Inside each free wheel of a robot's track, two ball bearings must keep their inner rings 48 mm apart. Those rings have a 10 mm bore and a 15.1 mm outside; the outer rings beyond them turn with the wheel. Between the bearings the wheel has a 22 mm bore. The fixed axle, 9.98 mm, is pushed through only after both bearings are pressed in, so whatever lies between them must already be in line and may not drop. The frame's screws can squeeze the inner rings together with up to 6 kN. Sealed bearings keep most dirt out. With eight wheels a robot, the need is 160 a year.

A 48 mm tube between the inner rings takes the squeeze, so the balls do not. It is 14 mm outside, which touches the 15.1 mm inner rings and stays off the turning outer ones. The 10.2 mm bore passes the axle freely.

A plain tube would drop in the 22 mm bore and block the axle. Two collars of 21.6 mm hold it within 0.2 mm of centre. They begin 5 mm from each end, clear of the outer rings, and are only 3 mm wide, so the rest is cut away to save weight.

The smallest section is the chamfered end face, 46 mm². Six kilonewtons give 130 MPa there, about half the yield of 6061-T6. It is turned from bar and the same from both ends, so it cannot go in wrongly.

The model, in CadQuery:

```python
"""Bearing sleeve."""

import cadquery as cq

WHEEL_W = 64
WHEEL_BORE = 22
SLEEVE_D = 14
SLEEVE_BORE = 10.2
SLEEVE_COLLAR, SLEEVE_COLLAR_AT = WHEEL_BORE - 0.4, (5, 8)  # two collars keep the sleeve in line until its axle is in
BEARINGS = {"6000": (10, 15.1, 26, 8), "6002": (15, 20.4, 32, 9), "6805": (25, 28.8, 37, 7), "6901": (12, 15.8, 24, 6)}  # bore, inner ring, outside, width

SEAT_L = BEARINGS["6000"][3]
SLEEVE_L = WHEEL_W - 2 * SEAT_L

sleeve = cq.Workplane("XY").circle(SLEEVE_D / 2).extrude(SLEEVE_L).edges("%CIRCLE").chamfer(0.3)

for z in (SLEEVE_COLLAR_AT[0], SLEEVE_L - SLEEVE_COLLAR_AT[1]):
    collar = (
        cq.Workplane("XY", origin=(0, 0, z))
        .circle(SLEEVE_COLLAR / 2)
        .extrude(SLEEVE_COLLAR_AT[1] - SLEEVE_COLLAR_AT[0])
    )
    sleeve = sleeve.union(collar)

result = (
    sleeve.faces(">Z").workplane(origin=(0, 0, 0)).hole(SLEEVE_BORE)
    .edges("%CIRCLE").edges(cq.selectors.RadiusNthSelector(0)).chamfer(0.4)
)
```
